Two end stops keep a robot's parallelogram from folding flat. Each is a foot plate of 150 × 116 × 20 mm with an upright that carries a bought polyurethane buffer, 80 mm across, on an M12 stud 17 mm long. You have the upright.

Take the foot plate's upper face and centre as datum. The buffer's axis lies 57 mm above that face and points along the plate's short side; its seat is 56 mm from the centre. The upright is welded to the plate. The plate's M16 cap screws stand at ±55 along and ±36 across, with heads 24 mm wide that must stay free. The arm's drive can push on the buffer with 8 kN m. The stop stands askew on the arm, so that the buffer's axis passes the joint at 355 mm, thus 22.5 kN. What it catches meets the buffer only from 41 mm above the plate outward, which puts the push at a height of about 65 mm. We build 600 a year.

22.5 kN at a height of 65 mm bends the upright's foot with 1.46 kN m. A solid block 40 mm deep in the direction of the push and 70 wide takes that with 78 MPa (70 × 40² / 6 = 18.7 cm³), which leaves S235 plenty for a harder blow.

A plain fillet weld is not as strong. The push lifts the foot on the buffer's side, where the plate ends 2 mm ahead of the block, so only a 2 mm fillet fits. Alone it would bear 37 kN (1.46 kN m / 40 mm) with 370 MPa, far over S235's yield, and the welds at the sides would leave little for a harder blow. So the lower edge on the buffer's side has a bevel of 10 mm at 45°, which the weld fills; with a throat of 7 mm it stays under 100 MPa.

The screw heads leave 86 mm between them, so a width of 70 keeps 8 mm free on each side for weld and key. The buffer overhangs this by 5 mm each side, which soft polyurethane tolerates. At 90 mm high, the block backs most of the buffer's face.

It is sawn from 70 × 40 flat bar, so four faces come finished. Besides the bevel, the only machining is one M12 thread, 18 mm deep for the 17 mm stud. Sharp edges are tumbled off before welding.

The model, in CadQuery:

```python
"""Fold block. The origin is the middle of its foot, bevel included, 36 mm from the plate's centre toward the buffer; y points toward the buffer, and z up from the plate."""

import cadquery as cq

PITCH = {3: 0.5, 4: 0.7, 5: 0.8, 6: 1, 8: 1.25, 10: 1.5, 12: 1.75, 16: 2, 20: 2.5}

BUFFER = (80, 30, 12)  # across, high, stud
FOLD_BLOCK = (70, 40, 90)
FOLD_BEVEL = 10  # at 45 degrees, on the foot's edge toward the buffer, which the push lifts; the weld fills it
FOLD_BLOCK_HOLES = [(0, FOLD_BLOCK[1] / 2, 57)]


def pilot(d, depth):
    """Diameter and depth of the drill that goes before a tap."""
    pitch = PITCH[d]
    return round((d - pitch) * 10 + 0.01) / 10, depth + 2 * pitch


def tapped(spot, d, depth):
    """What a tapped hole takes away, from a spot on the face toward the buffer."""
    core, drilled = pilot(d, depth)
    face = cq.Workplane("XZ", origin=spot)
    thread = face.circle(d / 2).extrude(depth)
    drill = face.circle(core / 2).extrude(drilled, combine=False)
    return thread.union(drill)


part = (
    cq.Workplane("XY")
    .box(*FOLD_BLOCK, centered=(True, True, False))
    .faces("<Z")
    .edges(">Y")
    .chamfer(FOLD_BEVEL)
)
for spot in FOLD_BLOCK_HOLES:
    part = part.cut(tapped(spot, BUFFER[2], 18))

result = part
```
